- Purpose: cradle the thick end of a cured ham on top of a post, and swivel to line up with it.
- Datum: the post's top shoulder, 14 mm across, on the post's axis.
- Spigot: 8.0 mm across, 3.3 mm high. A 15 mm washer is screwed down on it, and the screw's head ends 7.3 mm above the shoulder; the meat must stay clear of it.
- Ham: an oval about 110 mm wide and 230 mm deep, narrow side down, with other hams somewhat smaller.
- Load: 120 N down, possibly right at the part's outer ends.
- It lies against the meat all day, in salt and fat, and is wiped clean in place.
- Quantity: 1,500 a year.

Meat contact and salt call for 304 stainless, polished so that it wipes clean. One bent strip, 26 x 3 mm, does the whole job: a U, 25 mm wide inside, whose wings flare out at 45 degrees. The V centres hams of different widths and holds their underside well above the screw. At the tips it is about 78 mm open.

The 8.3 mm hole turns freely on the 8 mm spigot. The strip is 0.3 mm thinner than the spigot is high, so the washer keeps it on without clamping it.

The worst section is across that hole, 17.7 mm wide. With all 120 N on one tip it sees about 190 MPa, close to the 210 of 304; a ham lies further in and loads it less.

The blank is laser cut with round ends, each with two notches of 2.5 mm radius. The wings are bent before the U, while the brake can still reach them, and the hole is drilled after bending.

The part in CadQuery (millimetres):

```python
"""Rest."""

import math

import cadquery as cq

REST_W, REST_T, REST_BEND, REST_HOLE, NOTCH_R, NOTCH_ANGLE = 26, 3, 6, 8.3, 2.5, 22
REST_RUN = [(6.5, 90, REST_BEND), (15, -45, REST_BEND), (34, 0, 0)]


def centre_line(run, t):
    """The middle of a bent strip, from the origin along +x: (x, z, heading) at each end of its flats."""
    x, z, heading = 0, t / 2, 0
    line = [(x, z, heading)]
    for flat, angle, radius in run:
        x += flat * math.cos(heading)
        z += flat * math.sin(heading)
        line.append((x, z, heading))
        if angle:
            r = math.copysign(radius + t / 2, angle)
            end = heading + math.radians(angle)
            x += r * (math.sin(end) - math.sin(heading))
            z += r * (math.cos(heading) - math.cos(end))
            heading = end
            line.append((x, z, heading))
    return line


def strip(run, t, width):
    """A strip with two bends that starts on z = 0, with its width along y."""
    low, top = [
        [(x - d * math.sin(a), z + d * math.cos(a)) for x, z, a in centre_line(run, t)]
        for d in (-t / 2, t / 2)
    ]
    return (
        cq.Workplane("XZ")
        .moveTo(*low[0])
        .lineTo(*low[1])
        .tangentArcPoint(low[2], relative=False)
        .lineTo(*low[3])
        .tangentArcPoint(low[4], relative=False)
        .lineTo(*low[5])
        .lineTo(*top[5])
        .lineTo(*top[4])
        .tangentArcPoint(top[3], relative=False)
        .lineTo(*top[2])
        .tangentArcPoint(top[1], relative=False)
        .lineTo(*top[0])
        .close()
        .extrude(width / 2, both=True)
    )


def tip_plane(run, t):
    """At the middle of a strip's far end: x points out of it, z across its thickness."""
    x, z, a = centre_line(run, t)[-1]
    return cq.Plane(
        origin=(x, 0, z),
        xDir=(math.cos(a), 0, math.sin(a)),
        normal=(-math.sin(a), 0, math.cos(a)),
    )


def end_waste(plane, width, t):
    """What is cut from a square end at the plane's origin to leave it round with teeth."""
    a = math.radians(NOTCH_ANGLE)
    notch_x = width / 2 * (math.cos(a) - 1)
    notch_y = width / 2 * math.sin(a)
    round_end = cq.Workplane(plane).center(-width / 2, 0).circle(width / 2).extrude(t, both=True)
    notches = (
        cq.Workplane(plane)
        .pushPoints([(notch_x, -notch_y), (notch_x, notch_y)])
        .circle(NOTCH_R)
        .extrude(t, both=True)
    )
    return (
        cq.Workplane(plane)
        .rect(width, width + 2)
        .extrude(t, both=True)
        .cut(round_end)
        .union(notches)
    )


rest = (
    strip(REST_RUN, REST_T, REST_W)
    .cut(end_waste(tip_plane(REST_RUN, REST_T), REST_W, REST_T))
    .mirror("YZ", union=True)
    .cut(cq.Workplane("XY").circle(REST_HOLE / 2).extrude(REST_T, both=True))
)

result = rest
```
